When a patient sits down or rises in a walking exoskeleton, the back of the left thigh presses rearward with up to 500 N. This part takes that push, and the thigh's 10 kg as the leg swings.

Datum: middle of the hip axis, x outward, y rearward, z up.
- The thigh, with 6 mm of foam behind it, fits a radius of 88 about x = 100, y = -18.
- The foam is 78 high, centred on z = -145.
- A support arm behind has its front face at y = 77, from z = -154 to -114, with M5 threads at x = 90 and 110, z = -134.
- A 25 mm strap runs round the outside, centred on z = -168.
- The leg's square tube stands outboard; its inner face is at x = 194 at z = -104 and 184 at z = -188.

No edge may press into the patient. Wiped with disinfectant; 50 a year.

The thigh sets the form: a shell of inner radius 88 that reaches round the rear and outer side. I make it 5 mm thick in printed PA12, which gives a curved seat without a mould for 50 pieces a year.

A block 40 × 40 mm joins the shell to the flat face of the arm at y = 77. It ends at z = -154, so the strap, whose upper edge is at -155.5, passes beneath it on the smooth shell. Two countersunk M5 screws go in from the hollow side. Their heads lie about 1.5 mm below the surface, under the foam.

Above z = -114 the shell thickens outward to more than 8 mm, which stiffens the rim. The hollow face is rounded 0.8 all round; the edges of the two screw holes in it stay sharp, but lie under the foam. Left sharp, the outer upper edge of the thickened rim would stand at about 70° where the buttock can come down on it, and miss the need that no edge presses into the patient. So I round it 4 mm, and keep the top level so that the rounding follows the rim. The rest of the outer edge, down both ends and along the bottom, is square or blunter and faces away from the thigh; it is filed to a radius of about 1 mm after printing. The outer edge slopes with the leg's tube and stays about 6 mm or more from it. How the shell stands up to repeated 500 N pushes has to be tested.

CAD program (CadQuery, mm):

```python
"""Left thigh cuff."""

import cadquery as cq

CLEARANCE = 5.5  # ISO 273 medium
HEAD = 2.24 * 5

CUFF_ARM_Z = (-154, -114)
CUFF_CENTRE = (100, -18)
CUFF_R = 88
PAD_THICK = 5
CUFF_OUTLINE = [(42, -188, 10), (174, -188, 16), (188, -100, 10), (42, -100, 16)]
CUFF_RIM = (-114, 5, 4)  # its upper edge flares from this z, by so much, and has this radius outside, where the buttock comes down
CUFF_EDGE = 0.8  # radius all round its hollow face; the other outer edges are filed to about 1 after printing

x, y = CUFF_CENTRE
arm_z = sum(CUFF_ARM_Z) / 2
r, (z, flare, edge), top = CUFF_R + PAD_THICK, CUFF_RIM, CUFF_OUTLINE[3][1] + 0.1

# Round body with its flared rim
cuff = (
    cq.Workplane("XZ", origin=(x, y, 0))
    .polyline([(0, -200), (r, -200), (r, z), (r + flare, top), (0, top)])
    .close()
    .revolve(360, (0, 0, 0), (0, 1, 0))
    .edges(">Z")
    .fillet(edge)
)

# Outline seen from the front, with rounded corners
outline = (
    cq.Workplane("XZ", origin=(0, 8, 0))
    .polyline([p[:2] for p in CUFF_OUTLINE])
    .close()
    .extrude(8 - 90)
)
for px, pz, radius in CUFF_OUTLINE:
    corner = cq.selectors.NearestToPointSelector((px, (8 + 90) / 2, pz))
    outline = outline.edges(corner).fillet(radius)

# Flat seat for the arm
seat = (
    cq.Workplane("XZ", origin=(x, 66, arm_z))
    .rect(40, CUFF_ARM_Z[1] - CUFF_ARM_Z[0])
    .extrude(66 - 77)
    .edges("|Y")
    .fillet(4)
)

hollow = cq.Workplane("XY", origin=(x, y, -200)).circle(CUFF_R).extrude(110)

cuff = cuff.intersect(outline).union(seat).cut(hollow)

# Round all the edges of the hollow face
inside = cq.Vertex.makeVertex(x, y + CUFF_R, arm_z)
cuff = cuff.faces().filter(lambda f: f.distance(inside) < 1e-3).edges().fillet(CUFF_EDGE)

# Countersunk screws, their heads sunk below the hollow face
screw_points = [(-10, 0), (10, 0)]
screw_plane = cq.Plane(origin=(x, 71, arm_z), xDir=(1, 0, 0), normal=(0, -1, 0))
head_room = cq.Workplane(screw_plane).pushPoints(screw_points).circle(HEAD / 2).extrude(3)
cuff = (
    cuff.copyWorkplane(cq.Workplane(screw_plane))
    .pushPoints(screw_points)
    .cskHole(CLEARANCE, HEAD, 90)
    .cut(head_room)
)

result = cuff
```
